Four posts carry the upper frame of a delivery robot. This one stands front left and, turned half round, rear right. Heights are from its lower end, which is welded to a 64 × 28 mm foot plate.

As it stands front left:
- Rear face: two frame plates with M6 nuts at 664 and 869.
- Front face: in the rear position, an electronics panel with M6 nuts at 213 and 543.
- Outer face: a body liner with M4 inserts at 175, 638 and 835.

All screws are on the post's centreline. A deck seal lies at 913. A snagged trolley puts 37 N fore and aft on each post at 664, and a press on a corner of the loaded tray adds up to 840 N along it. It is indoors and may get splashed. 200 a year.

Square tube gives flat faces for all three neighbours, so I saw 20 × 20 × 1.5 mm S235 to 893 mm and drill it. It gets powder coat after welding.

Each screw enters from the face opposite its neighbour. Its head passes a wide hole in the near wall, 11 mm for M6 and 8 mm for M4, and bears inside on the far wall. Only that wall is clamped, so the tube isn't crushed.

All seven positions are drilled in every post, though the panel's are used only at the rear. That way one piece serves both corners.

The weakest section is the M6 hole at 213. There 37 × 451 = 16.7 N m on about 340 mm³ gives 49 MPa. The load along the post adds about 10 MPa, still far below the yield of 235.

CAD program (CadQuery, mm):

```python
"""Left-hand post."""

import cadquery as cq

HEM_Z = 85
FORE = (1, 0, 0)
AFT = (-1, 0, 0)
CLEAR = {3: 3.4, 4: 4.5, 5: 5.5, 6: 6.6}  # ISO 273 medium
HEAD_HOLE = {4: 8, 5: 10, 6: 11}  # DIN 974
BASE_T = 6
BASE_Z = HEM_Z + BASE_T
TUBE, TUBE_WALL, TUBE_R = 20, 1.5, 2.5  # outside, wall, corner radius
POST_TOP = 990
POST_Z = BASE_Z + BASE_T
WAIST_Z = 780
SHOULDER_Z = 985
PLATE_BOLT = 19
LINER_SCREW_Z = (272, 735, 932)
PANEL_BOLT_Z = (310, 640)
POST_HOLES = [(6, FORE, (WAIST_Z - PLATE_BOLT, SHOULDER_Z - PLATE_BOLT)), (6, AFT, PANEL_BOLT_Z), (4, (0, 1, 0), LINER_SCREW_Z)]  # screw, the side it comes from, heights above the floor (the post's lower end is at POST_Z)


def square_tube(length, size=TUBE, wall=TUBE_WALL):
    bore = size - 2 * wall
    outside = cq.Workplane("XY").rect(size, size).extrude(length).edges("|Z").fillet(TUBE_R)
    inside = cq.Workplane("XY").rect(bore, bore).extrude(length).edges("|Z").fillet(TUBE_R - wall)
    return outside.cut(inside)


def make_right_hand_post():
    """It stands front right and, turned round, rear left. Each screw's head passes one wall and bears on the other."""
    post = square_tube(POST_TOP - POST_Z)
    for d, way, heights in POST_HOLES:
        # the side's local x runs up the post
        side = cq.Plane(origin=tuple(TUBE / 2 * c for c in way), xDir=(0, 0, 1), normal=way)
        post = (
            post.copyWorkplane(cq.Workplane(side))
            .pushPoints([(z - POST_Z, 0) for z in heights])
            .cboreHole(CLEAR[d], HEAD_HOLE[d], TUBE / 2, TUBE + 1)
        )
    return post


result = make_right_hand_post().mirror("XZ")
```
